The last link of a welding arm: it carries the torch holder and houses a small circuit board. Distances run backward from the tool face.
- Tool face to ISO 9409-1-50-4-M6: 63 mm spigot, 31.5 mm recess, four M6 on 50 mm, 6 mm pin. An adapter goes between flange and torch holder, with the same pattern on its front and a thread there in line with the socket. The flange's own pattern is turned against it: one M6 lies 22.5° from the socket, away from the button, and the pin 22.5° from the button, away from the socket.
- A button ring, 77 mm bore and 82 mm outside, slides on from the front and ends at 20.2 mm, on an O-ring of 77 × 1 mm.
- Wrist: a 73.95 mm spigot with its tip at 44.15 mm, eight radial M4 threads 6.1 mm from the tip, a 3 mm clocking dowel on the button's side, 6 mm from the tip, and a 12 × 1.5 mm cover band flush with 84 mm. An O-ring of 66 × 1.5 mm seals on the spigot's tip, and a nick beside the band, on the button's side, serves to zero the joint.
- Board: 62 mm across, three M2.5 screws on 54.5 mm, free room under its middle.
- In the side, 31.3 mm back and 90° apart: an M8 × 1 socket and an oblong button of 18.8 × 7.8 mm with two M2 screws.
- Load: 196 N at the face, 70 N m about the axis. IP66.
- 150 a year.

Nearly every surface is a fit or a seat, so a casting would be machined all over anyway. I turn the flange from 6061-T6 bar and mill the openings.

From the tool face backward, the 63 mm spigot steps to 76.9 mm, which guides the button ring, and then to the 84 mm body. The board lies on a ledge inside a 64 mm room, over a well 46 mm wide and 5 mm deep for its underside. Between that well and the tool recess stands a solid floor 12.3 mm thick, so nothing from the torch side reaches the electronics. The M6 holes are blind for the same reason, and end 4.3 mm short of the level of the well's floor.

The side wall is 10 mm thick, which gives the M8 socket its thread and lets the M2 heads sink. At the back a sleeve, bored 74 mm, takes the wrist's spigot, with an O-ring groove in its shoulder and a notch for the dowel.

The model, in FreeCAD:

```python
"""Tool flange. z runs along the last axis toward the tool, and the tool face is at z = 115.3. The tables of sizes also serve other parts of the arm."""

import math
import FreeCAD as App
import Part
from FreeCAD import Vector


class Sizes:
    """The named sizes of one kind of joint."""


WRIST_OFFSET, FLANGE_OFFSET = 117.15, 115.3
EASY = 0.1
GRIP = 0.01  # of a k5 bearing seat or an m6 dowel
CLOSE = 0.01  # H6 on h5: the pilots and bearing bores that centre a wave generator, and a dowel's free end
EDGE = 0.4  # lead-in chamfer
PITCH = {1.6: 0.35, 2: 0.4, 2.5: 0.45, 3: 0.5, 4: 0.7, 5: 0.8, 6: 1, 8: 1.25, 10: 1.5, 12: 1.75, 16: 2}
CLEAR = {1.6: 1.8, 2: 2.4, 2.5: 2.9, 3: 3.4, 4: 4.5, 5: 5.5, 6: 6.6, 8: 9, 16: 17.5}
SINK = 2.24  # ISO 10642 head, in diameters
BAND = 1.5
INDEX_MARK = (2, 0.4, 3)  # the cutter's diameter, depth and length
CORD_GROOVE = (2, 1.2)
SMALL = Sizes()
SMALL.d = 84
SMALL.spigot = 74
SMALL.radial, SMALL.radials = 4, 8
SMALL.key = (3, 8)
SMALL.r = SMALL.d / 2
SMALL.sleeve = SMALL.d - 2 * BAND
SMALL.seam_ring = SMALL.spigot - 8
SMALL.groove = SMALL.seam_ring + 0.4  # the O-ring is stretched over the groove's inner wall, and stays there upside down
WRIST = Sizes()
WRIST.next_band = 12
WRIST.face = WRIST_OFFSET - 46
ISO_SPIGOT, ISO_CIRCLE, ISO_RECESS, ISO_PIN = 63, 50, 31.5, 6  # ISO 9409-1-50-4-M6
ISO_PIN_ANGLE = 45  # from a thread
FLANGE_TURN = 202.5  # of the flange's pattern against the adapter's own, so that screw heads, threads and pins miss each other
TOOL_SHOULDER, TOOL_PORTS = 95, 84
TOOL_ROOM, TOOL_LEDGE, TOOL_WELL = 64, 92, 46
TOOL_BOARD_CIRCLE = 54.5
TOOL_BOARD_ANGLES = (45, 135, 225)
TOOL_SOCKET_COLLAR = 11.5
TEACH_ANGLE, TEACH_BUTTON, TEACH_SCREWS = -90, (19, 8), 23
PANEL_SEAL_ROOM = 0.4
RING_BORE = 77
PIN_PROUD = 10
ADAPTER_GRIP = 9


class Bore:
    """A hole from its mouth. thread: how deep it is tapped; head: a counterbore's diameter and depth."""

    def __init__(self, at, way, d, depth, thread=0, blind=False, sink=0, head=()):
        self.at, self.way = at, way
        self.d, self.depth = d, depth
        self.thread, self.blind = thread, blind
        self.sink, self.head = sink, head


def polar(r, angle, z=0):
    return Vector(r * math.cos(math.radians(angle)), r * math.sin(math.radians(angle)), z)


def spaced(count, first=None):
    return [(180 / count if first is None else first) + k * 360 / count for k in range(count)]


def tapped(d, grip):
    """A blind thread for a screw that goes grip deep."""
    thread = math.ceil(round(2 * (grip + 1.5 * PITCH[d]), 3)) / 2
    return dict(d=d, thread=thread, depth=thread + math.ceil(4 * PITCH[d]) / 2, blind=True)


def axial(circle, angles, z, way, **hole):
    return [Bore(polar(circle / 2, a, z), Vector(0, 0, way), **hole) for a in angles]


def radial(across, angles, z, **hole):
    return [Bore(polar(across / 2, a, z), polar(-1, a), **hole) for a in angles]


def sleeve_holes(f, shoulder, long):
    """long: from the shoulder to the sleeve's edge, with its sign"""
    return radial(f.sleeve, spaced(f.radials), shoulder + long / 2, d=CLEAR[f.radial], depth=(f.sleeve - f.spigot) / 2 + 0.5, sink=SINK * f.radial + 0.6)


ISO_THREADS = axial(ISO_CIRCLE, spaced(4, FLANGE_TURN), FLANGE_OFFSET, -1, **tapped(6, ADAPTER_GRIP))
ISO_DOWEL = axial(ISO_CIRCLE, [FLANGE_TURN + ISO_PIN_ANGLE], FLANGE_OFFSET, -1, d=ISO_PIN, depth=PIN_PROUD, blind=True)
TOOL_BOARD_THREADS = axial(TOOL_BOARD_CIRCLE, TOOL_BOARD_ANGLES, TOOL_LEDGE, 1, **tapped(2.5, 5))
TOOL_WALL = (SMALL.d - TOOL_ROOM) / 2
TOOL_SOCKET_THREAD = radial(SMALL.d, [0], TOOL_PORTS, d=8, depth=TOOL_WALL + 1, thread=TOOL_WALL + 1, head=(TOOL_SOCKET_COLLAR + 0.5, 1 + PANEL_SEAL_ROOM))
TEACH_HOLES = radial(SMALL.d, [TEACH_ANGLE - TEACH_SCREWS, TEACH_ANGLE + TEACH_SCREWS], TOOL_PORTS, d=CLEAR[2], depth=TOOL_WALL + 0.5, head=(4.5, 3))


def spin(points):
    """Revolves an outline of (diameter, z) about the z axis."""
    outline = [Vector(d / 2, 0, z) for d, z in points]
    face = Part.Face(Part.makePolygon(outline + outline[:1]))
    return face.revolve(Vector(0, 0, 0), Vector(0, 0, 1), 360)


def annulus(bore, d, z0, z1):
    return spin([(bore, z0), (d, z0), (d, z1), (bore, z1)])


def stepped(rows, end, side, edge=EDGE):
    """One side of a turned outline from rows of (diameter, z at which it begins), with its corners chamfered. side: 1 outside, -1 inside"""
    points = []
    for k, (d, z0) in enumerate(rows):
        z1 = rows[k + 1][1] if k + 1 < len(rows) else end
        drop = [side * (d - rows[n][0]) / 2 if 0 <= n < len(rows) else math.inf for n in (k - 1, k + 1)]
        a, b = [edge if v > 2 * edge else 0 for v in drop]
        if a:
            points.append((d - 2 * side * a, z0))
        points += [(d, z0 + a), (d, z1 - b)]
        if b:
            points.append((d - 2 * side * b, z1))
    return points


def turn(profile):
    outside, inside = profile
    return spin(outside + inside[::-1])


def drill(holes):
    """The cutters of the holes."""
    cutters = []
    for h in holes:
        if h.sink:
            mouth = [(h.sink, -0.5), (h.sink, 0), (h.d, (h.sink - h.d) / 2)]
        elif h.head:
            mouth = [(h.head[0], 0), h.head, (h.d, h.head[1])]
        else:
            mouth = [(h.d, 0)]
        core = h.d
        end = []
        if h.thread and h.blind:
            core = h.d - PITCH[h.d]
            end = [(h.d, h.thread), (core, h.thread)]
        end += [(core, h.depth), (0, h.depth + (0.3 * core if h.blind else 0))]
        cutter = spin([(0, mouth[0][1])] + mouth + end)
        cutter.Placement = App.Placement(h.at, App.Rotation(Vector(0, 0, 1), h.way))
        cutters.append(cutter)
    return cutters


def notch_size(f, long):
    """Width and depth of the notch that takes a spigot's dowel."""
    return f.key[0] + GRIP + CLOSE, (long + f.key[0]) / 2 + 0.5


def finish_sleeve(f, shoulder, long, angle):
    """The O-ring's groove and the dowel's notch. shoulder: the height that the spigot stops on, with the sleeve below it"""
    (wide, deep), (notch, notch_deep) = CORD_GROOVE, notch_size(f, long)
    groove = annulus(f.groove, f.groove + 2 * wide, shoulder, shoulder + deep)
    across = f.d - f.spigot
    slot = Part.makeBox(across, notch, notch_deep, Vector((f.spigot - across) / 2, -notch / 2, shoulder - long))
    return [groove, slot.rotated(Vector(0, 0, 0), Vector(0, 0, 1), angle)]


def index_marks(f, edge, angles):
    """Nicks beside a band, which the joints are zeroed by. edge: the height that they run up from."""
    d, deep, long = INDEX_MARK
    return [Part.makeCylinder(d / 2, long, polar(f.r + d / 2 - deep, angle, edge)) for angle in angles]


def tool_flange_profile():
    back = WRIST.face - WRIST.next_band
    return (stepped([(SMALL.sleeve, back), (SMALL.d, WRIST.face), (RING_BORE - EASY, TOOL_SHOULDER), (ISO_SPIGOT, TOOL_SHOULDER + 2)], FLANGE_OFFSET, 1),
            stepped([(SMALL.spigot, back), (TOOL_ROOM, WRIST.face), (TOOL_WELL, TOOL_LEDGE)], TOOL_LEDGE + 6, -1)[:-2] + [(TOOL_WELL, TOOL_LEDGE + 5), (0, TOOL_LEDGE + 5), (0, FLANGE_OFFSET - 6)]
            + [(ISO_RECESS, FLANGE_OFFSET - 6), (ISO_RECESS, FLANGE_OFFSET - EDGE), (ISO_RECESS + 2 * EDGE, FLANGE_OFFSET)])


TOOL_SLEEVE_HOLES = sleeve_holes(SMALL, WRIST.face, -WRIST.next_band)


def button_slot(angle, z):
    """A slot through the side of the tool end, from the axis outward."""
    long, wide = TEACH_BUTTON
    r = wide / 2
    y = long / 2 - r
    wire = Part.Wire([
        Part.LineSegment(Vector(0, -y, z - r), Vector(0, y, z - r)).toShape(),
        Part.Arc(Vector(0, y, z - r), Vector(0, y + r, z), Vector(0, y, z + r)).toShape(),
        Part.LineSegment(Vector(0, y, z + r), Vector(0, -y, z + r)).toShape(),
        Part.Arc(Vector(0, -y, z + r), Vector(0, -y - r, z), Vector(0, -y, z - r)).toShape(),
    ])
    slot = Part.Face(wire).extrude(Vector(SMALL.d, 0, 0))
    return slot.rotated(Vector(0, 0, 0), Vector(0, 0, 1), angle)


def make_tool_flange():
    part = turn(tool_flange_profile())
    part = part.cut(button_slot(TEACH_ANGLE, TOOL_PORTS))
    part = part.cut(finish_sleeve(SMALL, WRIST.face, WRIST.next_band, TEACH_ANGLE))
    part = part.cut(index_marks(SMALL, WRIST.face, [TEACH_ANGLE]))
    return part.cut(drill(TOOL_SLEEVE_HOLES + ISO_THREADS + ISO_DOWEL + TOOL_BOARD_THREADS + TOOL_SOCKET_THREAD + TEACH_HOLES))


result = make_tool_flange()
Part.show(result)
```
